Housing for a robot joint, 300 a year. It holds the drive along its barrel (z) and carries the next link on a side branch (x). The axes cross at the datum.

Along z:
- Reducer: flange 107 × 10 seated at -28, twelve M4 on 96; body 85, up to -10.
- Shaft seal 32 × 4 from -9.5; bearing 37 × 7 from -5.
- Bonded stator, 80 in diameter, core from 5.5 to 29.5, 5 mm windings at each end.
- Motor plate, 96 in diameter, at 35; four M3 on 88.
- Cap: 110.9 mm spigot seated at 62.5, which is 1.5 below the rim; a silicone ring bears on the rim at 64; four M3 on 104.
- The turning output: 111.5 mm rim up to -59.5, and a 107 mm step that turns inside the barrel, up to -56.

On the branch, an 80 mm sleeve, 13 mm deep, meets a shoulder at x = 64. Eight radial M4 screws sit 6.5 mm from the shoulder, and a 4 mm pin at 4 mm.

Three cables up to 2.5 mm thick pass from the cap into the branch. Peak torque is 204 Nm about either axis. The barrel must pass a 120 mm hole. Indoors, wiped daily.

A barrel with a blended side branch would waste most of a solid block, and 300 a year don't repay a die-casting tool. I have it sand-cast in A356, machine it from its three ends, drill the spigot's nine radial holes from the side and paint it.

The barrel is 116 mm in diameter, 2 mm clear of the hole all round. The recess for the reducer's flange leaves a 4 mm wall at that end. Seal, bearing, stator and motor plate sit in one line of stepped bores, so they run true to each other. Round most of the stator 18 mm of metal remains, which takes up its heat.

The branch is 112 mm across and ends in an 80 mm spigot, 12.7 mm long. A peak about the branch's axis puts 204 / 0.040 / 8 = 640 N of shear on each of its eight screws; one about the barrel's axis puts up to twice that on the worst placed.

Two 9 mm ways lead from the room under the cap, past the stator, into a 34 mm pocket in the branch: that is the cables' path. Four bosses in the 106 mm rear bore take the cap's screws.

The model, in build123d:

```python
"""Large housing."""

import functools
import math
from types import SimpleNamespace
from build123d import *

PITCH = {2: 0.4, 2.5: 0.45, 3: 0.5, 4: 0.7, 5: 0.8, 6: 1, 8: 1.25, 12: 1.75}
PILOT_PLAY = 0.04
GAP = 0.5


def around(circle, count, z=0, start=0, up=True):
    """Places on a bolt circle. Screws and drills go in along each place's -z."""
    return [Rot(0, 0, start + 360 * k / count) * Pos(circle / 2, 0, z) * Rot(0 if up else 180, 0, 0) for k in range(count)]


def radial(diameter, count, z=0, start=0):
    """Places round a cylinder, for screws that point at its axis."""
    return [Rot(0, 0, start + 360 * k / count) * Pos(diameter / 2, 0, z) * Rot(0, 90, 0) for k in range(count)]


def frame(origin, x, z):
    return Location(Plane(origin, x_dir=x, z_dir=z))


DECK = 800
ARM_X, ARM_Y, SHOULDER_OVER_DECK, SHOULDER_OVER_MOUNT = 82, 300, 73, 152
UPPER_ARM, FOREARM, TOOL_LENGTH = 425, 395, 100
POSE = (4, 29.5, 92, -30, -13, -2)  # J1 to J6, from the upright arm
RING_WALL = 2.5
CAP_SPIGOT = 1.5
BOARD_T, SUPPORT_T, UPPER_STANDOFF, ENCODER_RING_T, ENCODER_HEAD_T, RING_NUT_T = 1.6, 2, 5, 3, 3, 2
ENCODER_SHIM = (6, 3, 1)  # DIN 988, 0 to 2 thick in steps of 0.1: chosen by depth gauge, it sets the output encoder's gap to 0.5 +-0.1
WAVE_WASHER_T, BEARING_LIP, SHAFT_FLAT, PLATE_SUNK, OUTPUT_PILOT_H = 0.8, 1.4, 1, 2, 3
SPIGOT_PIN = (4, 10)
PIN_Z = 4
STANDOFF_START, TUBE_SOCKET_ANGLE, MOTOR_ANGLE, SIGNAL_ANGLES = 60, 120, 210, (275, 85, 328)  # the last: brake, rotor encoder, output encoder
MOTOR_SOCKET = (5, 12, 8)
BUS_D = 2.5
WIRE_BEND = 3.3


def joint_size(**sizes):
    """Works the stack of a module out from its lengths, from the output face to the cap."""
    j = SimpleNamespace(**sizes)
    j.offset = j.branch - j.face
    j.cup_floor = j.face + j.spigot_length
    j.output = j.cup_floor + j.cup_floor_t
    j.reducer_rear = j.output + j.reducer_length
    j.seal_z = j.reducer_rear + GAP
    j.front_bearing = j.seal_z + j.seal[1] + GAP
    j.front_top = j.front_bearing + j.bearing[2]
    j.motor_z = j.front_top - (j.bearing_boss[1] if j.bearing_boss else 0)  # on a boss, the front bearing reaches into the winding
    j.stack_z = j.motor_z + GAP + j.winding
    j.plate_z = j.stack_z + j.stack + j.winding + GAP
    j.plate_top = j.plate_z + j.plate_t
    j.rear_floor = j.plate_z + PLATE_SUNK
    j.rear_bearing = j.plate_top - BEARING_LIP - WAVE_WASHER_T - j.bearing[2]
    j.brake_top = j.plate_top + j.brake[1]
    j.rotor_nut_z = j.brake_top + GAP + ENCODER_RING_T
    j.shaft_top = j.rotor_nut_z + RING_NUT_T
    j.shaft_tip = j.output + OUTPUT_PILOT_H + GAP
    j.board_z = j.plate_top + j.standoff
    j.board_top = j.board_z + BOARD_T
    j.support_z = j.board_top + UPPER_STANDOFF + ENCODER_SHIM[2]
    j.output_ring_z = j.support_z - ENCODER_HEAD_T - GAP - ENCODER_RING_T
    j.tube_nut_z = j.support_z + SUPPORT_T
    j.tube_bearing_z = j.tube_nut_z - j.tube_bearing[2]
    j.tube_top = j.tube_nut_z + RING_NUT_T
    j.ring_bore = j.barrel - 2 * RING_WALL
    j.cup_d = j.ring_bore + GAP
    j.head_d = j.cup_d - 2 * j.head_sunk  # the joint screws bear close to the spigot, so that they are sheared and not bent
    j.cap_seat = j.top - CAP_SPIGOT
    j.nose_d = j.bearing[0] - 1
    j.tip_d = j.nose_d - 2 * SHAFT_FLAT
    j.tube_nut_d = j.tube[0] + 2.8
    j.tube_bore = j.tube[0] - 2 * j.tube[1]
    j.spigot = Pos(j.branch, 0, 0) * Rot(0, 90, 0)  # the branch's face, z outward
    j.radial_start = 180 / j.screws
    j.spigot_holes = radial(j.spigot_d, j.screws, j.spigot_length / 2, j.radial_start)
    j.pin_hole = radial(j.spigot_d, 1, PIN_Z)[0]
    j.reducer_holes = around(j.reducer_circle, j.bolts, j.reducer_seat, 180 / j.bolts, up=False)
    j.output_holes = around(j.output_circle, j.bolts, j.output, up=False)
    j.output_dowel = around(j.output_circle, 1, j.output, 180 / j.bolts, up=False)
    j.plate_holes = around(j.plate_circle, 4, j.plate_z, 45)
    j.cap_holes = around(j.cap_circle, 4, j.cap_seat, 45)
    j.brake_holes = around(j.brake_circle, 3, j.plate_top)
    j.standoff_holes = around(j.standoff_circle, 3, j.plate_top, STANDOFF_START)
    j.lead_hole = around(2 * j.motor_lead_r, 1, j.plate_top, MOTOR_ANGLE)
    j.rotor_head_holes = [Rot(0, 0, a) * Pos(j.brake_circle / 2, 0, j.brake_top) for a in (42, 78)]
    j.output_head_holes = around((j.output_head_d + j.tube_bearing[1] + 1) / 2, 2, j.support_z, 30)
    j.way_x = math.sqrt(((j.rear_bore - j.way_d) / 2 - 0.1) ** 2 - j.way_y**2)
    j.cable_ways = [Pos(j.way_x, side * j.way_y, j.rear_floor) for side in (1, -1)]
    edge, deep = j.board_d / 2, j.harness_socket[0]
    over = lambda angle, r: Rot(0, 0, angle) * Pos(r, 0, j.board_top)  # every socket is on top of the board; the leads from below rise in notches of its rim
    j.harness_mouth = j.harness_rise - WIRE_BEND * BUS_D  # the plug of the incoming harness goes in from the side
    j.harness_sockets = [over(0, j.harness_mouth - deep / 2), over(TUBE_SOCKET_ANGLE, edge - deep / 2 - 2)]
    j.motor_socket = [over(MOTOR_ANGLE, edge - MOTOR_SOCKET[0] / 2 - 2)]
    j.signal_sockets = [over(angle, r) for angle, r in zip(SIGNAL_ANGLES, (edge - 6.5, edge - 6.5, j.output_head_d / 2 + 12))]
    j.stud = j.board_m + 2
    j.tie_r = j.output_head_d / 2 + 4.5
    j.tie = Rot(0, 0, TUBE_SOCKET_ANGLE) * Pos(j.tie_r, 0, j.support_z + SUPPORT_T)
    j.harness_foot = Vector(edge - deep / 2 - 2, 0, j.board_top + j.harness_socket[2])  # from its plug the harness rises through the tie to its bend over the tube
    j.harness_bend = Vector(-0.1 * j.tube[0], 0, j.cap_roof + GAP)
    return j


LARGE = joint_size(
    name="Large", barrel=116, top=64, end=-59, face=-74, branch_d=112, branch=64, blend=6,
    cap_top=84, cap_edge=79, dish_d=94, dish=2.5, cap_circle=104, cap_screw=(3, 20), cap_counterbore=6, cap_grip=14,
    cap_bore=96, cap_roof=79, spigot_d=80, spigot_length=13, spigot_bore=58, screws=8, radial_screw=(4, 12), head_sunk=11, bolts=12, cup_floor_t=5,
    pocket_d=34, pocket_z=11, pocket_x=44, way_d=9, way_y=6, rear_bore=106, boss_d=7.2, corner_r=5.5, bearing_boss=(46, 2),
    # The reducer's 87 Nm are rated at 2000 rpm. Slow work may average 140 Nm, which the motor holds for good: 2 Nm x 100 x 0.7.
    # The level arm asks 109 Nm of J2 with the head, and 135 Nm with 5 kg in its place.
    reducer="high-torque long-cup strain wave reducer size 25 100:1, 87 Nm rated, 140 average, 204 peak, hollow, with input bearing and crossed-roller output bearing", rated=87, peak=204,
    reducer_length=46, reducer_seat=-28, reducer_flange=(107, 10), reducer_d=85, flexspline_d=63, wave_length=12,
    reducer_circle=96, reducer_screw=(4, 20), output_circle=48, output_screw=(5, 12), output_pilot=28, dowel=(4, 8),
    bearing=(25, 37, 7), bearing_name="BEARING 6805", ring_split=28.8, seal=(32, 4), shaft_bore=19, shoulder_d=28, lip_d=31,
    tube=(17, 1.5), tube_grip=0.05, tube_bearing=(17, 23, 4), tube_bearing_name="6703",
    motor="frameless BLDC motor 80 x 34, 48 V 620 W, 2 Nm (6 peak), 3000 rpm", stator_d=80, stator_bore=49, stack=24, winding=5, motor_lead_r=36.5,
    plate_d=96, plate_t=6, plate_circle=88, plate_screw=(3, 12),
    brake=(64, 14), brake_name="spring-applied friction brake 24 V 9 W, 2 Nm", brake_circle=56, brake_screw=(3, 20),
    standoff=20, standoff_circle=84, board_m=3, board_d=94, rotor_ring_d=44, output_ring_d=30, output_head_d=36,
    wire_d=2.4, lanes=(-2.6, 0, 2.6), motor_lead_d=2, lead_hole_d=6, harness_rise=43.75, motor_notch=234,
    harness_socket=(7, 20, 8), harness_pins=((-7, 2.4), (-2.2, 2.4), (2, 0.9), (4.5, 0.9), (7, 0.9)), harness_amps=(35, 60),
    board_loads=(13, 21, 64),  # A to the motor, A to the joints beyond (all that the supply gives), ohms of the brake
    grams=dict(fixed=950, output=400, wave=150, stator=610, rotor=170, brake=240, disc=30, washer=1.2))
SMALL = joint_size(
    name="Small", barrel=80, top=41, end=-45, face=-58, branch_d=77, branch=44, blend=4,
    cap_top=59, cap_edge=55.5, dish_d=64, dish=1.5, cap_circle=70, cap_screw=(2.5, 16), cap_counterbore=5, cap_grip=11,
    cap_bore=63, cap_roof=55, spigot_d=64, spigot_length=12.5, spigot_bore=46, screws=6, radial_screw=(4, 12), head_sunk=0, bolts=8, cup_floor_t=3.5,
    pocket_d=24, pocket_z=1, pocket_x=28.5, way_d=7, way_y=4.5, rear_bore=72, boss_d=6.4, corner_r=4.5, bearing_boss=None,
    # A short-cup unit, as the 79 mm case of the long-cup one is too large for this barrel. The level wrist asks 14 Nm of J4; the drive limits its current to the peak.
    reducer="short-cup strain wave reducer size 17 100:1, 16 Nm rated, 27 average, 37 peak, hollow, with input bearing and crossed-roller output bearing", rated=16, peak=37,
    reducer_length=27, reducer_seat=-24, reducer_flange=(73, 7), reducer_d=60, flexspline_d=43, wave_length=9,
    reducer_circle=66, reducer_screw=(3, 12), output_circle=34, output_screw=(4, 10), output_pilot=20, dowel=(3, 6),
    bearing=(17, 26, 5), bearing_name="BEARING 6803", ring_split=19.9, seal=(22, 3), shaft_bore=12, shoulder_d=19.5, lip_d=22,
    tube=(10, 1), tube_grip=0.04, tube_bearing=(10, 15, 4), tube_bearing_name="6700",
    motor="frameless BLDC motor 52 x 19, 48 V 120 W, 0.38 Nm (1.1 peak), 3000 rpm", stator_d=52, stator_bore=32, stack=12, winding=3.5, motor_lead_r=25.5,
    plate_d=63, plate_t=5, plate_circle=58, plate_screw=(2.5, 10),
    brake=(44, 12), brake_name="spring-applied friction brake 24 V 3 W, 0.35 Nm", brake_circle=37, brake_screw=(2, 16),
    standoff=18, standoff_circle=55, board_m=2.5, board_d=62, rotor_ring_d=29, output_ring_d=20, output_head_d=24,
    wire_d=1.6, lanes=(-2.1, -0.4, 1.8), motor_lead_d=1.4, lead_hole_d=4.5, harness_rise=29.25, motor_notch=237,
    harness_socket=(6, 15, 8), harness_pins=((-5.4, 1.8), (-1.8, 1.8), (1, 0.7), (2.6, 0.7), (4.2, 0.7), (5.8, 0.7)), harness_amps=(15, 30),
    board_loads=(2.5, 5, 192),
    grams=dict(fixed=340, output=130, wave=55, stator=150, rotor=40, brake=95, disc=12, washer=0.5))
BASE_HEIGHT = SHOULDER_OVER_MOUNT + LARGE.face
FLANGE_LENGTH = TOOL_LENGTH + SMALL.face
MOUNT = DECK + SHOULDER_OVER_DECK - SHOULDER_OVER_MOUNT
BASE = Pos(ARM_X, ARM_Y, MOUNT)
SHOULDER = BASE * Pos(0, 0, SHOULDER_OVER_MOUNT) * Rot(0, 0, POSE[0])
UPPER = SHOULDER * Rot(0, POSE[1], 0) * Pos(0, -LARGE.offset, 0)
FORE = UPPER * Pos(0, LARGE.offset, UPPER_ARM) * Rot(0, POSE[2], 0)
WRIST_1 = FORE * Pos(0, -SMALL.offset, FOREARM) * Rot(0, POSE[3], 0)
WRIST_2 = WRIST_1 * Pos(0, 0, SMALL.offset) * Rot(0, 0, POSE[4])
LARGE.at = [SHOULDER * Rot(0, 0, -90), UPPER * frame((0, 0, 0), (0, 0, 1), (0, -1, 0)), UPPER * frame((0, 0, UPPER_ARM), (0, 0, -1), (0, -1, 0))]
SMALL.at = [FORE * frame((0, 0, FOREARM), (0, 0, -1), (0, 1, 0)), WRIST_1 * frame((0, 0, 0), (0, 1, 0), (0, 0, -1)), WRIST_2 * frame((0, 0, 0), (0, 0, -1), (-1, 0, 0))]
TOOL = SMALL.at[2] * Pos(0, 0, -TOOL_LENGTH) * Rot(0, 0, 180 + POSE[5])
ELBOW_IN = frame((0, -LARGE.branch, 0), (0, 0, 1), (0, -1, 0))
LARGE.out = [spigot * Pos(0, 0, -LARGE.face) for spigot in (BASE * Pos(0, 0, BASE_HEIGHT), LARGE.at[0] * LARGE.spigot, FORE * ELBOW_IN)]
SMALL.out = [spigot * Pos(0, 0, -SMALL.face) for spigot in (SMALL.at[1] * SMALL.spigot, SMALL.at[2] * SMALL.spigot, TOOL * Pos(0, 0, FLANGE_LENGTH))]


def outline(*corners):
    """Half of a turned section, from (diameter, z) corners. A third number chamfers the corner, or rounds it if it is negative."""
    with BuildSketch(Plane.XZ) as half:
        with BuildLine():
            Polyline(*[(d / 2, z) for d, z, *_ in corners], close=True)
        make_face()
        for d, z, size in (corner for corner in corners if len(corner) == 3):
            vertex = half.vertices().sort_by_distance((d / 2, z, 0))[0]
            chamfer(vertex, size) if size > 0 else fillet(vertex, -size)
    return half.sketch


def turned(*corners):
    with BuildPart() as part:
        revolve(outline(*corners), Axis.Z)
    return part.part


def disc(diameter, z0, z1, mode=Mode.ADD):
    with Locations((0, 0, z0)):
        Cylinder(diameter / 2, z1 - z0, align=(Align.CENTER, Align.CENTER, Align.MIN), mode=mode)


def block(x0, x1, y0, y1, z0, z1, mode=Mode.ADD):
    with Locations((x0, y0, z0)):
        Box(x1 - x0, y1 - y0, z1 - z0, align=Align.MIN, mode=mode)


def drill(places, diameter, depth, counterbore=None, countersink=None, above=1):
    """Plain holes. A counterbore is (diameter, height over the place); a countersink has its diameter at the place."""
    mouth = [(diameter, above)]
    if counterbore:
        mouth = [(diameter, 0), (counterbore[0], 0), counterbore]
    if countersink:
        mouth = [(diameter, (diameter - countersink) / 2), *(mouth[1:] if counterbore else [(countersink + 2 * above, above)])]
    tool = turned((0, -depth), (diameter, -depth), *mouth, (0, mouth[-1][1]))
    with Locations(*places):
        add(tool, mode=Mode.SUBTRACT)


def tap_depth(screw, grip):
    """The thread goes two pitches past the tip of a screw (size, length) that passes through grip."""
    return math.ceil(2 * (screw[1] - grip + 2 * PITCH[screw[0]])) / 2


def tap(places, size, depth):
    """Blind threads, drilled two pitches deeper."""
    core, floor = size - PITCH[size], depth + 2 * PITCH[size]
    tool = turned((0, -floor - 0.18 * core), (core, -floor), (core, -depth), (size, -depth), (size, 0.5), (0, 0.5))
    with Locations(*places):
        add(tool, mode=Mode.SUBTRACT)


def spigot(j):
    """The end that enters a joint's output flange or a link, standing on its shoulder."""
    length = j.spigot_length - 0.3
    return turned((0, 0), (j.spigot_d - PILOT_PLAY, 0), (j.spigot_d - PILOT_PLAY, length, 0.8), (0, length))


def spigot_threads(j, at):
    drill([at * place for place in j.spigot_holes], j.radial_screw[0], (j.spigot_d - j.spigot_bore) / 2 + 1)
    drill([at * j.pin_hole], SPIGOT_PIN[0], (j.spigot_d - j.spigot_bore) / 2 + 1)


@functools.cache
def housing_skin(name, stock=0):
    """The barrel and its branch, blended; stock lengthens the three ends."""
    j = LARGE if name == "Large" else SMALL
    with BuildPart() as skin:
        with Locations(Rot(0, 0, 180)):
            disc(j.barrel, j.end - 20, j.top + 20)
        with Locations(Rot(0, 90, 0)):
            disc(j.branch_d, 0, j.branch + 20)
        fillet(skin.edges().filter_by(lambda e: e.geom_type not in (GeomType.LINE, GeomType.CIRCLE)), j.blend)
        block(-j.barrel, j.branch + stock, -j.barrel, j.barrel, j.end - stock, j.top + stock, Mode.INTERSECT)
    return skin.part


def rear_room(j):
    """The room under the cap, between the four bosses of its screws."""
    with BuildSketch() as room:
        Circle(j.rear_bore / 2)
        with PolarLocations(j.cap_circle / 2, 4, 45):
            Circle(j.boss_d / 2, mode=Mode.SUBTRACT)
        fillet([v for v in room.vertices() if abs(v.Y) > 1], j.corner_r)
    return room.sketch


def way_depth(j):
    """The cable ways go from the room under the cap into the pocket of the branch."""
    return j.rear_floor - j.pocket_z - j.pocket_d / 2 + 4


j = LARGE

with BuildPart() as part:
    add(housing_skin(j.name))
    with Locations(j.spigot):
        add(spigot(j))
    skirt = j.reducer_flange[0] + 1
    boss = [(j.bearing_boss[0], j.front_top), (j.bearing_boss[0], j.motor_z)] if j.bearing_boss else []
    revolve(outline(  # seats of reducer, seal, front bearing, stator and motor plate
        (0, j.end), (skirt, j.end), (skirt, j.reducer_seat), (j.reducer_d, j.reducer_seat), (j.reducer_d, j.seal_z), (j.seal[0], j.seal_z),
        (j.seal[0], j.front_bearing), (j.bearing[1], j.front_bearing), (j.bearing[1], j.front_top), *boss, (j.stator_d - 2, j.motor_z), (j.stator_d - 2, j.stack_z),
        (j.stator_d, j.stack_z), (j.stator_d, j.plate_z), (j.plate_d, j.plate_z), (j.plate_d, j.top), (0, j.top)), Axis.Z, mode=Mode.SUBTRACT)
    extrude(Pos(0, 0, j.rear_floor) * rear_room(j), j.top, mode=Mode.SUBTRACT)
    disc(j.ring_bore, j.cap_seat, j.top, Mode.SUBTRACT)
    mouths = [(j.reducer_d, j.reducer_seat), (j.seal[0], j.seal_z), (j.bearing[1], j.front_top), (j.stator_d, j.plate_z)]
    chamfer([e for e in part.edges().filter_by(GeomType.CIRCLE) if any(abs(2 * e.radius - d) + abs(e.arc_center.Z - z) < 0.01 for d, z in mouths)], 0.3)
    with Locations(j.spigot):
        disc(j.spigot_bore, 0, j.spigot_length, Mode.SUBTRACT)
        with Locations((-j.pocket_z, 0, 0)):
            disc(j.pocket_d, j.pocket_x - j.branch, 0, Mode.SUBTRACT)
    drill(j.cable_ways, j.way_d, way_depth(j))
    spigot_threads(j, j.spigot)
    tap(j.reducer_holes, j.reducer_screw[0], tap_depth(j.reducer_screw, j.reducer_flange[1]))
    tap(j.plate_holes, j.plate_screw[0], tap_depth(j.plate_screw, j.plate_t))
    tap(j.cap_holes, j.cap_screw[0], tap_depth(j.cap_screw, j.cap_grip))

result = part.part
```
